This shaft carries one wheel of a field robot and takes its torque from a planetary reducer. We need 12,000 a year.

Measure depths inward from the face where the wheel bears. The wheel has a 20.2 mm centre hole and four M8 bolts on a 40 mm circle, which reach 12 mm past that face. A seal with a 30 mm lip sits at 14.5 to 21.5 mm, and a double-row bearing, 25 mm bore, at 24.5 to 61.5 mm. A 1.5 mm washer and an M20x1 lock nut clamp the bearing's inner ring. The reducer's carrier has a 16 mm hexagon socket from 70 to 84.5 mm and must be free to centre itself.

Peak torque is 80 N m. At worst the tyre, 205 mm in radius and centred 10 mm outside the face, takes 1,850 N upward and 1,110 N sideways. Mud and spray reach the seal.

The sideways force governs: 1,110 N × 205 mm plus 1,850 N × 34.5 mm is 291 N m at the bearing's outer edge. On the 25 mm journal that makes 190 MPa, so I choose 42CrMo4.

A sharp corner where that journal meets the 30 mm shoulder would about triple the stress to some 570 MPa and could crack the shaft as it turns. So the corner has a 1 mm radius, which brings the peak down to about 370 MPa; the bearing ring's own corner must be larger than that, so the ring still seats on the shoulder, but at most 1.5 mm, as the shoulder's flat ends 2 mm above the journal.

A 56 mm flange on a slim shaft would waste most of a bar, so the blank is upset forged and then turned. The flange is 12 mm thick, which gives the M8 bolts their full thread, and a 20 mm pilot centres the wheel.

Behind the flange the diameters fall in steps, 30 for the seal, 25 for the bearing, 20 for the nut, so everything slides on from the inner end. The end is milled to a hexagon of 15.85 mm; the 0.15 mm of play lets the carrier float. At 80 N m it sees about 107 MPa.

One induction pass hardens the shaft from hexagon to seal land, leaving out the thread, against fretting and lip wear. The seats are ground afterwards.

CAD program (build123d, mm):

```python
"""Output shaft. z runs outboard from the tyre's middle plane; the face where the wheel bears is at z = -10."""

import math
from build123d import *

HUB_BEARING = (25, 52, 37)
HUB_BEARING_Z = -71.5
SEAL_LAND = 30
SHAFT_FACE, SHAFT_FLANGE_D, SHAFT_FLANGE_T, PILOT_D = -10, 56, 12, 20
STUB_D, STUB_SOCKET, STUB_END = 18.4, 16, -94  # a hardened hexagon
STUB_FLATS = STUB_SOCKET - 0.15  # it floats in the reducer's carrier
HUB_PCD = 40
ADD = Mode.ADD
CUT = Mode.SUBTRACT
ORIGIN = [(0, 0)]
FRONT = Plane(origin=(0, 0, 0), x_dir=(1, 0, 0), z_dir=(0, -1, 0))  # sketches in x, z


def tan(degrees):
    return math.tan(math.radians(degrees))


def polar(radius, degrees):
    return radius * math.cos(math.radians(degrees)), radius * math.sin(math.radians(degrees))


def circle_of(diameter, count, first=0):
    return [polar(diameter / 2, first + 360 * k / count) for k in range(count)]


def outline(corners, plane=Plane.XY):
    """A sketch through corners (u, v) or (u, v, radius)."""
    with BuildSketch(plane) as sketch:
        Polygon(*[c[:2] for c in corners], align=None)
        for c in corners:
            if len(c) > 2 and c[2] > 0:
                fillet(sketch.vertices().sort_by_distance((c[0], c[1], 0))[0], c[2])
    return sketch.sketch


def lathe(profile, arc=360, about=0, mode=ADD):
    """Revolves (radius, z) corners about z; a part turn lies evenly about the given angle."""
    revolve(outline(profile, FRONT).rotate(Axis.Z, about - arc / 2 if arc < 360 else 0), Axis.Z, arc, mode=mode)


def pegs(diameter, start, end, at=ORIGIN, plane=Plane.XY, draft=0, mode=ADD):
    """Round bosses from start to end; with draft they narrow toward the end."""
    tip = diameter / 2 - abs(end - start) * tan(draft)
    for_each = [Plane(plane.from_local_coords((u, v, start)), z_dir=plane.z_dir * (1 if end > start else -1)) for u, v in at]
    add([Solid.make_cone(diameter / 2, tip, abs(end - start), p) if draft else Solid.make_cylinder(diameter / 2, abs(end - start), p) for p in for_each], mode=mode)


def holes(diameter, start, end, at=ORIGIN, plane=Plane.XY, draft=0):
    pegs(diameter, start, end, at, plane, draft, CUT)


CLIP_Z = HUB_BEARING_Z + HUB_BEARING[2]
NUT_END = HUB_BEARING_Z - 8
SHOULDER_R = 1  # between the bearing's journal and its shoulder; the ring's own corner must be larger
OUTPUT_PROFILE = [(0, SHAFT_FACE + 7), (PILOT_D / 2 - 0.5, SHAFT_FACE + 7), (PILOT_D / 2, SHAFT_FACE + 6.5), (PILOT_D / 2, SHAFT_FACE), (SHAFT_FLANGE_D / 2, SHAFT_FACE),
                  (SHAFT_FLANGE_D / 2, SHAFT_FACE - SHAFT_FLANGE_T), (SEAL_LAND / 2, SHAFT_FACE - SHAFT_FLANGE_T), (SEAL_LAND / 2, CLIP_Z + 0.5), (SEAL_LAND / 2 - 0.5, CLIP_Z),
                  (HUB_BEARING[0] / 2 + 0.005, CLIP_Z, SHOULDER_R), (HUB_BEARING[0] / 2 + 0.005, HUB_BEARING_Z + 1.5), (HUB_BEARING[0] / 2 - 0.5, HUB_BEARING_Z + 1), (9.2, HUB_BEARING_Z + 1),
                  (9.2, HUB_BEARING_Z - 1), (10, HUB_BEARING_Z - 1), (10, NUT_END + 0.8), (9.2, NUT_END), (STUB_D / 2, NUT_END), (STUB_D / 2, STUB_END + 0.6), (STUB_D / 2 - 0.6, STUB_END), (0, STUB_END)]
HUB_SCREWS_AT = circle_of(HUB_PCD, 4)

with BuildPart() as shaft:
    lathe(OUTPUT_PROFILE)
    holes(8, SHAFT_FACE, SHAFT_FACE - SHAFT_FLANGE_T, HUB_SCREWS_AT)
    with BuildSketch(Plane.XY.offset(STUB_END)):
        Circle(STUB_D)
        RegularPolygon(STUB_FLATS / 2, 6, major_radius=False, mode=CUT)
    extrude(amount=NUT_END - 0.5 - STUB_END, mode=CUT)

result = shaft.part
```
